Holds a small gear motor over the milk hopper of an ice cream machine. The hopper's cover is wet and washed nightly; motor and stand must come off first, without tools.

Datum: x = 0 at the hopper's middle, y from the freezer's front, z = 0 on the cover's top.

- Motor: 37 mm gearbox, shaft downwards on the agitator's axis at x 0, y 160. The gearbox's centre lies 7 mm behind the shaft, with six M3 threads on a 31 mm circle round it, 60° apart, one of them straight behind. A 12 mm boss stands 6 mm out of its face. Torque 0.5 N m, peak 1 N m.
- Shaft coupling below: top at z 51, with a 36 mm skirt. Its thumb screw is reached from the front.
- Two M4 studs on the cover at x ±50, y 180, for knurled nuts of 16 mm.
- The lid in front ends at y 138.
- The motor's M8 panel plug needs a place.
- 200 a year.

Being washed beside milk calls for stainless 304, and the shape for one folded strip: a 2 mm bridge with two legs and two feet, open at front and back. It is laser-cut with four bends and has no welds that could trap milk.

The top stands 58 mm over the cover. The motor's boss then ends at z 52, 1 mm above the coupling. The legs are 72 mm apart inside, which leaves 18 mm on each side of the skirt, and the open front gives a hand access to the thumb screw.

The feet sit on the two studs under knurled nuts. At peak torque the studs, 100 mm apart, see only 10 N each.

The stand runs from y 146 to 214. That keeps 8 mm behind the lid and leaves room behind the gearbox for the plug's 8.4 mm hole at y 202. Three M3 screws hold the motor, and a 12.4 mm hole clears its boss.

The model, in CadQuery:

```python
"""Agitator stand."""

import math
import cadquery as cq

AGITATOR_Y = 160
STAND_H, STAND_HALF, STAND_Y, STAND_STUDS, STAND_PLUG_Y = 58, 38, (146, 214), [(-50, 180), (50, 180)], 202


def polar(r, angle, about=(0, 0)):
    return about[0] + r * math.cos(math.radians(angle)), about[1] + r * math.sin(math.radians(angle))


def circle_of(d, count, first=0, about=(0, 0)):
    return [polar(d / 2, first + 360 * k / count, about) for k in range(count)]


GEAR_MOTOR_HOLES = circle_of(31, 3, 30, (0, -7))  # three of the 37 mm gear motor's six M3


def make_agitator_stand():
    """Keeps motor and screws out of the hopper, and comes off with them by hand."""
    t = 2
    w, foot, top = STAND_HALF - t, STAND_STUDS[1][0] + 10, STAND_H - t
    section = [
        (-foot, 0), (-w, 0), (-w, top), (w, top), (w, 0), (foot, 0),
        (foot, t), (STAND_HALF, t), (STAND_HALF, STAND_H),
        (-STAND_HALF, STAND_H), (-STAND_HALF, t), (-foot, t),
    ]
    stand = (
        cq.Workplane("XZ", origin=(0, STAND_Y[1], 0))
        .polyline(section)
        .close()
        .extrude(STAND_Y[1] - STAND_Y[0])
    )

    # inside, then outside of the bends
    stand = (
        stand.edges("|Y")
        .filter(lambda e: abs(e.Center().x) < foot - 1 and 1 < e.Center().z < STAND_H - 1)
        .fillet(t)
    )
    stand = (
        stand.edges("|Y")
        .filter(lambda e: abs(e.Center().x) < foot - 1 and not 1 < e.Center().z < STAND_H - 1)
        .fillet(2 * t)
    )

    return (
        stand.copyWorkplane(cq.Workplane("XY", origin=(0, 0, STAND_H)))
        .pushPoints(STAND_STUDS)
        .hole(4.5)
        .pushPoints([(0, AGITATOR_Y)])
        .hole(12.4)
        .pushPoints([(u, AGITATOR_Y - v) for u, v in GEAR_MOTOR_HOLES])
        .hole(3.4)
        .pushPoints([(0, STAND_PLUG_Y)])
        .hole(8.4)
    )


result = make_agitator_stand()
```
